Needed: the middle length of a servo motor's frame, 20,000 a year. It grips the stator and passes its heat to the air. Distances run rearwards from its front face.

1. Stator: a steel ring, 35.45 mm outside and 19.5 long, starting at 1.5. It must stay gripped with both parts 70 K warmer, against 0.36 N m, and make bare metal contact for heat and earth.
2. Front bracket: spigot 34.77 mm, 1.3 long.
3. Rear bracket: seated at 23, with a 35.37 mm spigot reaching 1.3 forward.
4. Two M3 tie screws pass through on a 46 mm circle at 45° and 225°.
5. M4 screws on the same circle at 135° and 315° need 4 mm of free radius along the whole length.
6. A 1.5 mm spring pin enters the rear face by 4, at (17.6, 11.4) from the axis.
7. Outside: within 42 mm square, in damp workshop air.

Everything that passes along this piece keeps its place from end to end, so one extruded section serves. 6063-T6 carries heat well and is sawn, bored and drilled.

The 35.4 mm bore is 0.05 smaller than the stator. At 70 K warmer, aluminium outgrows steel by 11 × 10⁻⁶ × 35.4 × 70 = 0.027 mm, so about half the grip remains. The front 1.5 mm is bored only to 34.8, which makes a 0.3 mm ledge to stop the stator and a register for the front bracket.

The section is 40 mm square, with 2.3 mm of wall on the flats. Two corners are notched for the M4 screws; a 4 mm radius in each notch keeps 1.2 mm of wall there. The full corners have 3.8 mm holes, loose round the M3 screws because the registers do the locating. The pin's hole is 4.4 deep, so the pin cannot bottom. Paint covers the outside only, and the bore stays bare.

The model, in build123d:

```python
"""Stator shell."""

import math
from build123d import *

FRAME = 40
CORNER_R = 2
NOTCH = 12.2  # axis to the walls of a corner notch, which clears the head of an M4 screw
NOTCH_R = 4
NOTCH_EDGE_R = 1
BOLT_CIRCLE = 46
MOUNT_ANGLES = (135, 315)
TIE_ANGLES = (45, 225)
LEAD_IN, BREAK = 0.3, 0.2  # chamfers on fits, and on other edges
SHELL_L = 23
SHELL_BORE, FRONT_REGISTER, REGISTER_L = 35.4, 34.8, 1.5
SHELL_TIE_HOLE = 3.8
EARTH_PIN = (17.6, 11.4)  # it earths the shell and clocks the rear bracket
EARTH_PIN_D = 1.5
EARTH_PIN_DEPTH = 4.4


def polar(radius, angle):
    return radius * math.cos(math.radians(angle)), radius * math.sin(math.radians(angle))


TIE_HOLES = [polar(BOLT_CIRCLE / 2, a) for a in TIE_ANGLES]


def outline(corners, plane=Plane.XY):
    """A closed outline through corners (u, v) or (u, v, radius)."""
    with BuildSketch(plane) as sketch:
        Polygon(*[c[:2] for c in corners], align=None)
        for u, v, radius in (c for c in corners if len(c) > 2):
            fillet(sketch.vertices().sort_by_distance((u, v, 0))[0], radius)
    return sketch.sketch


def half_section(corners):
    """The section of a round piece, from corners (radius, z)."""
    return outline(corners, Plane.XZ)


def frame_corners(notched, stock=0):
    """The square of the frame, notched at the corners named by their angles."""
    corners = []
    for angle in (45, 135, 225, 315):
        i, j = (math.copysign(1, v) for v in polar(1, angle))
        x, y = i * FRAME / 2 + stock * (i > 0), j * FRAME / 2
        notch = [(x, j * NOTCH, NOTCH_EDGE_R), (i * NOTCH, j * NOTCH, NOTCH_R), (i * NOTCH, y, NOTCH_EDGE_R)]
        corners += notch[:: int(i * j)] if angle in notched else [(x, y, CORNER_R)]
    return corners


def frame_section(notched, z=0, stock=0):
    return outline(frame_corners(notched, stock), Plane.XY.offset(z))


front, rear = FRONT_REGISTER / 2, SHELL_BORE / 2
bore = [(0, 0), (front + BREAK, 0), (front, BREAK), (front, REGISTER_L), (rear, REGISTER_L),
        (rear, SHELL_L - LEAD_IN), (rear + LEAD_IN, SHELL_L), (0, SHELL_L)]
with BuildPart() as shell:
    extrude(frame_section(MOUNT_ANGLES), amount=SHELL_L)
    revolve(half_section(bore), mode=Mode.SUBTRACT)
    with Locations(TIE_HOLES):
        Hole(SHELL_TIE_HOLE / 2)
    with Locations((*EARTH_PIN, SHELL_L)):
        Hole(EARTH_PIN_D / 2, EARTH_PIN_DEPTH)

result = shell.part
```
